A robot's lower shin consists of two sheet cheeks that lean toward each other by 7.5° each. They need a front piece that ties them together and covers the gap. Measure down from the shin's crook, and inward from the cheeks' front edges.

The cheeks' inner faces are 45.8 mm apart at 20 mm down and 36.8 mm apart at 54 mm. Each cheek has two 2.4 mm holes for M2 screws, 25.5 and 46.5 mm down along it and 5 mm in. The cheeks are at least 21 mm deep there. The foot's holder begins 66.8 mm down, and the crook's bend takes the first millimetre. The back of the shin is open for fingers and nuts.

The foot can push sideways with 16 N. Six to a robot, 3,600 a year.

Sixteen newtons is little, but two loose strips of sheet would sway under it. A channel screwed to both cheeks makes them one frame. I cut it from 1.5 mm 5052-H32 and fold both flanges along the taper, so they lie flat against the cheeks.

It covers the shin from 20 to 54 mm down, which takes in both screw pairs and stays clear of crook and foot holder. The flanges reach 9.5 mm behind the cheeks' edges. That leaves more than 3 mm of sheet beyond the 2.4 mm holes, and 2.8 mm between hole and bend, so the holes can be cut before folding. Nuts go on from the open back.

The face stands 2 mm proud of the cheeks. Set flush, the 3 mm outer radius of the bends would leave a groove down each side; proud, the gap at the edge is about 0.2 mm. The face has a chevron opening, 17 mm wide.

CAD program (CadQuery, mm):

```python
"""Shin shield. The front piece with its chevron, between the tapering cheeks. The origin lies at the crook, midway between the cheeks
and level with their front edges; x runs down the shin, y across it, and z out to the front."""

import math
import cadquery as cq

SHEET = 1.5
CORNER_R = 1
BEND_R = SHEET  # every bend has one thickness of inside radius
BEND_OUT = BEND_R + SHEET
M2_HOLE = 2.4
FORK_PLAY = 0.2  # the play of the shin's cheeks over the servo at the knee
HORN_FACE = 26.5
IDLER_FACE = 24.3
FORK = HORN_FACE + IDLER_FACE + FORK_PLAY
TAPER = 7.5
SHIELD, SHIELD_PROUD, SHIELD_FLANGE = (20, 54), 2, 11.5
SHIELD_SCREWS = [(25.5, 5), (46.5, 5)]
CHEVRON = [(0, 34.5), (8.5, 29), (7.5, 38), (0, 42.5)]


def cos(degrees):
    return math.cos(math.radians(degrees))


def tan(degrees):
    return math.tan(math.radians(degrees))


def both_sides(half):
    """The right half of an outline, completed by its mirror image."""
    return [*half, *[(-x, y) for x, y in reversed(half) if x]]


TAPER_START = BEND_R * tan(TAPER / 2)


def shin_inside(x):
    """Half the room between the cheeks."""
    return FORK / 2 - (x - TAPER_START) * tan(TAPER)


SHIELD_FACE = cq.Plane(origin=(0, 0, SHIELD_PROUD), xDir=(0, 1, 0), normal=(0, 0, -1))

# Directions along the tapering cheek and out of it
ALONG = (1, -tan(TAPER), 0)
OUTWARD = (tan(TAPER), 1, 0)

edge = [(shin_inside(x) - BEND_OUT / cos(TAPER), x) for x in SHIELD]
length = (SHIELD[1] - SHIELD[0]) / cos(TAPER)

front = cq.Workplane(SHIELD_FACE).polyline(both_sides(edge)).close().extrude(SHEET)
chevron = cq.Workplane(SHIELD_FACE).polyline(both_sides(CHEVRON)).close().extrude(SHEET)

# The bend and its flange, drawn in section and extruded along the edge
section = cq.Plane(origin=(SHIELD[0], edge[0][0], 0), xDir=OUTWARD, normal=ALONG)
hinge = SHIELD_PROUD - BEND_OUT
tip = SHIELD_PROUD - SHIELD_FLANGE
flange = (
    cq.Workplane(section)
    .moveTo(0, SHIELD_PROUD)
    .threePointArc((BEND_OUT * cos(45), hinge + BEND_OUT * cos(45)), (BEND_OUT, hinge))
    .lineTo(BEND_OUT, tip)
    .lineTo(BEND_R, tip)
    .lineTo(BEND_R, hinge)
    .threePointArc((BEND_R * cos(45), hinge + BEND_R * cos(45)), (0, hinge + BEND_R))
    .close()
    .extrude(length)
    .faces("<Z")
    .edges(cq.selectors.ParallelDirSelector(section.xDir))
    .fillet(CORNER_R)
)

# The inner face of the cheek, with x along it and y its depth
cheek = cq.Plane(origin=(TAPER_START, FORK / 2, 0), xDir=ALONG, normal=OUTWARD)
screws = cq.Workplane(cheek).pushPoints(SHIELD_SCREWS).circle(M2_HOLE / 2).extrude(-SHEET)
flange = flange.cut(screws)

shield = front.cut(chevron).union(flange).union(flange.mirror("XZ"))

result = shield
```
